- Job: pass a motor's torque to the hollow input sleeve of a robot's turning reducer, while a cable pipe runs through the middle.
- Datum: the sleeve's end face and axis.
- Sleeve: bore 72 mm, recess 84 mm wide and 4 deep, six tapped M8 on a 106 mm circle.
- Motor pinion: module 2.5, 40 teeth, 165 mm from the axis, from 1 mm below the datum to 21 above.
- Ball bearing 6816 (80 × 100 × 10) supports the free end, from 22 to 32 mm above the datum.
- Fixed cable pipe: 68 mm outside.
- Housing wall round the gear: 246 mm bore.
- Peak torque about 100 N m; pinion speed up to 4,000 rpm, both ways, in grease.
- 1,500 a year.

The centre distance fixes the teeth: 2 × 165 / 2.5 − 40 = 92. The tips then reach 235 mm, which leaves 5.5 mm to the housing wall.

Tooth force is small, 100 / 0.115 = 870 N, but the pitch line runs at 21 m/s. So the gear is hobbed in 16MnCr5 and case-hardened, and its flanks are ground afterwards. The teeth are 20 mm wide, inside the pinion's 22, so small errors in height don't matter. They are thinned by 0.12 mm for backlash.

A pilot 3 mm high centres the gear in the sleeve's recess. Six M8 heads are sunk 1 mm below the gear's face, clear of the bearing. A collar of 86 mm sets the bearing 2 mm above the teeth, and the journal is ground to 80.012 mm for a light press fit, since this ring turns. The 72 mm bore clears the pipe by 2 mm.

The model, in build123d:

```python
"""J1 centre gear."""

import math
from dataclasses import dataclass
from build123d import *

SHOULDER_OUT, SHOULDER_UP = 150, 565
LOWER_ARM = 870
ARM_BACK = 22.5
FOREARM_DOWN = 58
WORLD = Location()
FLIP = Rot(180, 0, 0)
SIDE = Plane.XZ.location
J2_AT = (-SHOULDER_OUT, SHOULDER_UP)
ARM = SIDE * Pos(*J2_AT) * Rot(0, 0, 90 - ARM_BACK)
ARM_TOP = ARM * Pos(LOWER_ARM, 0)
ELBOW = ARM_TOP * Rot(0, 0, 90 + ARM_BACK + FOREARM_DOWN)
LEAD = 0.5
PLAY = 0.04
THREADS = {  # pitch, head, key, clearance hole, counterbore
    3: (0.5, 5.5, 2.5, 3.4, 6.5), 4: (0.7, 7, 3, 4.5, 8), 5: (0.8, 8.5, 4, 5.5, 10), 6: (1, 10, 5, 6.6, 11), 8: (1.25, 13, 6, 9, 14.5),
    10: (1.5, 16, 8, 11, 18), 12: (1.75, 18, 10, 13.5, 20), 16: (2, 24, 14, 17.5, 26), 20: (2.5, 30, 17, 24, 40)}


def up(z):
    return Pos(0, 0, z)


def polar(r, angle):
    return r * math.cos(math.radians(angle)), r * math.sin(math.radians(angle))


def circle_of(r, count, first=0):
    return [polar(r, first + k * 360 / count) for k in range(count)]


def seats(frame, points):
    return [frame * Pos(*p) for p in points]


@dataclass(eq=False)
class Screws:
    """A pattern of screws. Their heads bear on the seats, and the tapped piece begins a grip below."""
    name: str
    d: int
    length: int
    grip: float
    seats: list
    sunk: float = 0  # height of the counterbore over the seat
    spot: float = 0  # diameter of a spot face on the tapped piece
    through: float = 0  # the tap drill goes on to this depth
    fine: float = 0
    spare: float = 2  # pitches that the tap goes past the screw's tip

    @property
    def pitch(self):
        return self.fine or THREADS[self.d][0]

    @property
    def tapped(self):
        return self.length - self.grip + self.spare * self.pitch

    @property
    def tap_drill(self):
        return round(self.d - self.pitch + 0.01, 1)

    @property
    def drilled(self):
        return self.through or self.tapped + 2 * self.pitch

    @property
    def copies(self):
        return [f"{self.name}-{k + 1}" for k in range(len(self.seats))]


@dataclass(frozen=True)
class Teeth:
    module: float
    count: int
    backlash: float = 0.1

    @property
    def r(self):
        return self.module * self.count / 2

    @property
    def tip(self):
        return self.r + self.module

    @property
    def root(self):
        return self.r - 1.25 * self.module


@dataclass(eq=False)
class Reducer:
    """Cycloidal reducer with its own main bearings: output face at z = 0, input toward +z. Radii, and heights over that face."""
    joint: str
    kind: str
    ratio: int
    home: Location
    carrier: float
    body: tuple
    flange: tuple
    spigot: tuple
    input: tuple  # bore, outside, end
    grams: tuple  # case, carrier, input, one main bearing

    @property
    def name(self):
        return f"{self.kind}, ratio {self.ratio}, with angular-contact main bearings"

    @property
    def gap(self):
        return (min(self.body[0], self.spigot[0]) - self.carrier) / 2


J1_SEAT = 180
J3_SEAT = 142
J1 = Reducer("J1", "hollow cycloidal reducer 1960 N m", 59, up(J1_SEAT), 122, (175, 6), (175, 6, 80), (140, 88), (36, 62, 92), (21000, 18000, 4000, 1400))
J3 = Reducer("J3", "hollow cycloidal reducer 1300 N m", 59, ELBOW * up(J3_SEAT) * FLIP, 92, (108, 7), (128, 32, 54), (104, 80), (29.5, 50, 86), (5200, 9300, 2500, 500))
J1_WHEEL = Teeth(2.5, 92, 0.12)
J3_WHEEL = Teeth(2, 76)
CENTRE_GEARS = {J1: (J1_WHEEL, 20, (80, 100, 10)), J3: (J3_WHEEL, 17, (70, 90, 10))}  # teeth, face, bearing
RING_PRESS = 0.012
J1_GEAR_SCREWS = Screws("J1 centre gear screw", 8, 25, 11, seats(J1.home * up(J1.input[2] + 11), circle_of(53, 6)), sunk=10)


def chamfered(corners):
    """Corners (x, y), (x, y, radius) or (x, y, -chamfer), with the chamfers worked out."""
    out = []
    for before, (x, y, *size), after in zip(corners[-1:] + corners[:-1], corners, corners[1:] + corners[:1]):
        if size and size[0] < 0:
            out += [(x - size[0] * (u - x) / math.hypot(u - x, v - y), y - size[0] * (v - y) / math.hypot(u - x, v - y)) for u, v, *_ in (before, after)]
        else:
            out.append((x, y, *size))
    return out


def outline(corners, on=WORLD):
    corners = chamfered(list(corners))
    if sum(a[0] * b[1] - a[1] * b[0] for a, b in zip(corners, corners[1:] + corners[:1])) < 0:
        corners.reverse()
    with BuildSketch() as sketch:
        Polygon(*[c[:2] for c in corners], align=None)
        for x, y, *radius in corners:
            if radius:
                fillet(sketch.vertices().sort_by_distance((x, y, 0))[0], radius[0])
    return on * sketch.sketch


def section(corners, on=WORLD):
    """Half section (radius, height) of a round body."""
    return outline(corners, on * SIDE)


def half_tooth(teeth, r, pitch_r=None):
    """Half the angle that an involute tooth of 20 degrees takes at radius r."""
    pitch_r = pitch_r or teeth.r
    base = pitch_r * math.cos(math.radians(20))
    rolled = [math.tan(a) - a for a in (math.acos(base / pitch_r), math.acos(min(1, base / r)))]
    return math.degrees((math.pi * teeth.module / 2 - teeth.backlash) / (2 * pitch_r) + rolled[0] - rolled[1])


def toothed(teeth, on=WORLD, socket=False):
    """A spur gear's outline, or that of the splined socket that takes it."""
    if socket:
        teeth = Teeth(teeth.module, teeth.count, -teeth.backlash)
    root, tip = (teeth.r - teeth.module - 0.1, teeth.tip + 0.2) if socket else (teeth.root, teeth.tip + 0.05)
    foot = max(root, teeth.r * math.cos(math.radians(20)))
    foot = root if foot < root + 0.1 else foot
    step, edges = 360 / teeth.count, []
    for k in range(teeth.count):
        rise, fall, coming = [[polar(r, a * step + side * half_tooth(teeth, r)) for r in (root, foot, (2 * foot + tip) / 3, tip)] for a, side in ((k, -1), (k, 1), (k + 1, -1))]
        edges += [Edge.make_three_point_arc(*rise[1:]), Edge.make_line(rise[3], fall[3]), Edge.make_three_point_arc(*fall[1:]), Edge.make_line(fall[0], coming[0])]
        edges += [Edge.make_line(*flank[:2]) for flank in (rise, fall) if foot > root]
    face = Face(Wire(edges))
    return on * (face if face.normal_at().Z > 0 else -face)


def cut_teeth(teeth, z0, z1):
    extrude(up(z0) * Face(Wire.make_circle(teeth.tip + 2), [toothed(teeth).outer_wire()]), z1 - z0, dir=(0, 0, 1), mode=Mode.SUBTRACT)


def sink(profile, places, home):
    """Takes a round tool's half section away at each place."""
    with BuildPart() as tool:
        revolve(section(profile), Axis.Z)
    with Locations(*[home.inverse() * place for place in places]):
        add(tool.part, mode=Mode.SUBTRACT)


def clear(home, *patterns):
    """Clearance holes, with their counterbores."""
    for s in patterns:
        hole, bore = [d / 2 for d in THREADS[s.d][3:]]
        top = [(0, s.sunk), (bore, s.sunk), (bore, 0), (hole, 0)] if s.sunk else [(0, 0.5), (hole, 0.5)]
        sink([*top, (hole, -s.grip - 0.5), (0, -s.grip - 0.5)], s.seats, home)


def centre_gear_section(reducer):
    teeth, face, (seat, _, wide) = CENTRE_GEARS[reducer]
    hole, pilot, journal = reducer.input[0], reducer.input[0] + 6 - PLAY / 2, (seat + RING_PRESS) / 2
    return [(hole, -3), (pilot, -3, -LEAD), (pilot, 0), (teeth.tip, 0, -LEAD), (teeth.tip, face, -LEAD), (seat / 2 + 3, face), (seat / 2 + 3, face + 2), (journal, face + 2),
            (journal, face + 2 + wide, -LEAD), (hole, face + 2 + wide, -LEAD)]


reducer = J1
screws = J1_GEAR_SCREWS

teeth, face, _ = CENTRE_GEARS[reducer]
with BuildPart() as gear:
    revolve(section(centre_gear_section(reducer)), Axis.Z)
    cut_teeth(teeth, 0, face)
    clear(reducer.home * up(reducer.input[2]), screws)

result = gear.part
```
